A transparent toy robot needs a see-through cover for the battery opening in its underside; staff remove it with one screwdriver, and the screw must stay with it. Take the centre of the main opening as datum, with z = 0 at the shell's seat and z rising into the robot. The opening is 46.4 x 35.4 mm, with 1 mm corners. A side bay 14.5 mm wide, centred at y = -2.6, extends it to x = -37.7 with 5 mm corners. An M3 insert sits flush with the seat at (-4, -21.1), in a recess 7.6 mm wide that opens into the main opening. It takes a waisted pan-head screw with a 5 x 0.5 mm retaining washer. Beyond the far edge, at y = 17.7, two sills at z = 0 lie under pockets 8 mm wide and 3 mm deep, centred at x = ±18.4. The battery's face is at z = 2, with a 3 mm foam pad to be squeezed under it. We need 10,000 a year.

The cover must be clear, tough and held by a single screw, so it is moulded in polycarbonate as one 2 mm plate. It follows the main opening and the side bay with about 0.3 mm of play a side.

Two tabs, 7 mm wide and 1.5 mm thick, reach 1.7 mm past the opening's far edge and rest on the sills. They hold that end, so one screw at the other end is enough. The plate tilts in, tabs first.

A 7 mm wide ear carries the screw through a 3.4 mm hole. On the inner face a recess 5.2 mm across and 0.6 mm deep takes the retaining washer, so the washer lies below the seat and the ear closes flat against the seat around the insert. The foam needs only a plain inner face. The mould's parting steps up under the tabs, which avoids slides.

The part in CadQuery (millimetres):

```python
"""Hatch, drawn in the robot's coordinates: the brief's datum lies at (0, 48.5, 18) here, and the axes point the same way."""

from math import radians, tan
import cadquery as cq

DRAFT = 0.6
SIDES = (1, -1)  # left, right
CELL_SIZE = (45, 34, 10)
CELL_Y = 48.5
CELL_ROOM = 0.6
BAY_WALL = 1.8
BAY_W = CELL_SIZE[0] + 2 * CELL_ROOM
BAY_L = CELL_SIZE[1] + 2 * CELL_ROOM
BAY_REAR = CELL_Y + BAY_L / 2
HATCH_Z, HATCH_T, HATCH_PLAY, HATCH_SCREW, HATCH_EAR, HATCH_TAB_X, HATCH_TAB_W = 16, 2, 0.2, (-4, 27.4), 7, 18.4, 7
HATCH_THREAD = 3
RETAINER = (5, 2.4, 0.5)  # outside, bore, thickness: the thread is driven through it once, and it keeps the screw in the hatch
HATCH_SEAT = HATCH_Z + HATCH_T
NOOK_X, NOOK_W, NOOK_CORNER = -37.5, 14.2, 5  # at the bay's end, for the cell's plug, its lead and a finger
CELL_PLUG = (-28, 45.9, 90)


def lean(height, draft=DRAFT):
    return abs(height) * tan(radians(draft))


def pad(x0, x1, y0, y1, root, tip, radius=0, draft=DRAFT):
    """A drafted block from z = root to z = tip, with these edges at its tip."""
    grown = lean(tip - root, draft)

    def outline(g):
        sketch = cq.Sketch().rect(abs(x1 - x0) + 2 * g, abs(y1 - y0) + 2 * g)
        return sketch.vertices().fillet(radius + g).reset() if radius else sketch

    return (
        cq.Workplane("XY", origin=((x0 + x1) / 2, (y0 + y1) / 2, root))
        .placeSketch(outline(grown), outline(0).moved(cq.Location(cq.Vector(0, 0, tip - root))))
        .loft(ruled=True)
    )


def bay(grown, root, tip):
    return pad(-BAY_W / 2 - grown, BAY_W / 2 + grown, CELL_Y - BAY_L / 2 - grown, CELL_Y + BAY_L / 2 + grown, root, tip, 1 + grown)


def hatch_ear(grown, root, tip):
    x, y, half = *HATCH_SCREW, HATCH_EAR / 2 + grown
    return pad(x - half, x + half, y - half, y + 10, root, tip, half - 0.5)


def nook(grown, root, tip):
    y, half = CELL_PLUG[1], NOOK_W / 2 + grown
    return pad(NOOK_X - grown, NOOK_CORNER + 1 - BAY_W / 2, y - half, y + half, root, tip, NOOK_CORNER + grown)


def hatch_tabs(grown, y0, y1, root, tip):
    return [pad(s * (HATCH_TAB_X - HATCH_TAB_W / 2 - grown), s * (HATCH_TAB_X + HATCH_TAB_W / 2 + grown), BAY_REAR + y0, BAY_REAR + y1, root, tip) for s in SIDES]


hatch = (
    bay(-HATCH_PLAY, HATCH_Z, HATCH_SEAT)
    .union(nook(-HATCH_PLAY, HATCH_Z, HATCH_SEAT))
    .union(hatch_ear(0, HATCH_Z, HATCH_SEAT))
    .copyWorkplane(cq.Workplane("XY", origin=(0, 0, HATCH_SEAT)))
    .pushPoints([HATCH_SCREW])
    .cboreHole(HATCH_THREAD + 0.4, RETAINER[0] + 0.2, RETAINER[2] + 0.1)
)
for tab in hatch_tabs(0, -2.5, BAY_WALL, HATCH_SEAT, HATCH_SEAT + 1.5):
    hatch = hatch.union(tab)

result = hatch
```
